The gear case of a drill head needs a base that joins it to its carriage; 20 a year. The case's load-bearing ring is 100 mm thick along the drill line and has a flat sole, 190 mm under that line. From the sole's centre, it has four M24 threads at 25 mm along and 90 across, and two 14 mm dowels at 140 across. The carriage's flat seat takes eight M20 bolts at 155 along and 100 and 190 across, and has openings under the M24 heads. The case's end covers reach 110 along, 2 mm above the sole's plane. Loads are 78 kN along the line, 24 kNm about it, and constant hammering.

A flat plate does it: bolted up into the ring from below, and down to the seat outside the covers. I make it 380 x 450 mm, with every M20 hole's centre 35 mm from the edge.

Bending sets the thickness. At 25 mm, 78 kN acts 215 mm above the seat, which is 16.8 kNm, or 54 kN on a row of bolts 310 from the other. That row stands 105 mm off the ring and bends the plate with 5.7 kNm: 121 MPa over its 450 mm width. The torque adds about 170 at one corner, near 290 in all. That is under the yield of S355, but constant hammering asks for endurance: under a load that comes and goes, rolled S355 stands about 200 MPa, and less where the ring's edge frets it. So a 25 mm plate is overloaded by some 45%. I make it 40 mm thick: the thrust, then 230 mm above the seat, gives 51 MPa and the torque 66, 117 in all. The ring stays on the drill line, so the added 15 mm lies below, and I ask the carriage's designer to set the whole seat 15 mm lower. M20 x 65 bolts then reach 25 mm into the seat, and M24 x 70 ones 30 mm into the ring.

At 40 mm the outline is flame-cut and the holes are drilled, 22 mm for M20 and 26 for M24. The dowels' play is hundredths of a millimetre, which holes made separately 280 mm apart won't match. So the 14 mm holes are reamed through the plate into the ring while the two are bolted together, and the pair stays matched.

CAD program (CadQuery, mm):

```python
"""Case foot. x runs forward along the drill line, y across it; the centre of the ring's sole lies at x = -3120, y = 0, on the top face at z = 25."""

import cadquery as cq

CLEAR = {6: 6.6, 8: 9, 10: 11, 12: 13.5, 16: 17.5, 20: 22, 24: 26}  # ISO 273 medium
SOLE_Z, FOOT_T = 25, 40  # the ring's sole, and the plate's thickness below it, for endurance under the hammering
CASE_X = -3230
COVER = 60
CASE_RING = 100


def grid(xs, ys):
    return [(x, y) for x in xs for y in ys]


CASE_LENGTH = 2 * COVER + CASE_RING
HEAD_BOLTS = grid((CASE_X - 45, CASE_X + CASE_LENGTH + 45), (-190, -100, 100, 190))
DOWEL = 14
SOLE_BOLTS = grid((-90, 90), (25, 75))
SOLE_DOWELS = grid((-140, 140), (CASE_RING / 2,))


def on_foot(points):
    """Points of the ring's sole, given across and then along from the ring's rear face, as the plate's x and y."""
    return [(CASE_X + COVER + z, x) for x, z in points]


result = (
    cq.Workplane("XY", origin=(CASE_X + CASE_LENGTH / 2, 0, SOLE_Z - FOOT_T))
    .rect(CASE_LENGTH + 2 * 80, 2 * 225)
    .extrude(FOOT_T)
    .edges("|Z")
    .fillet(20)
    .copyWorkplane(cq.Workplane("XY", origin=(0, 0, SOLE_Z)))
    .pushPoints(HEAD_BOLTS)
    .hole(CLEAR[20])
    .pushPoints(on_foot(SOLE_BOLTS))
    .hole(CLEAR[24])
    .pushPoints(on_foot(SOLE_DOWELS))
    .hole(DOWEL)
)
```
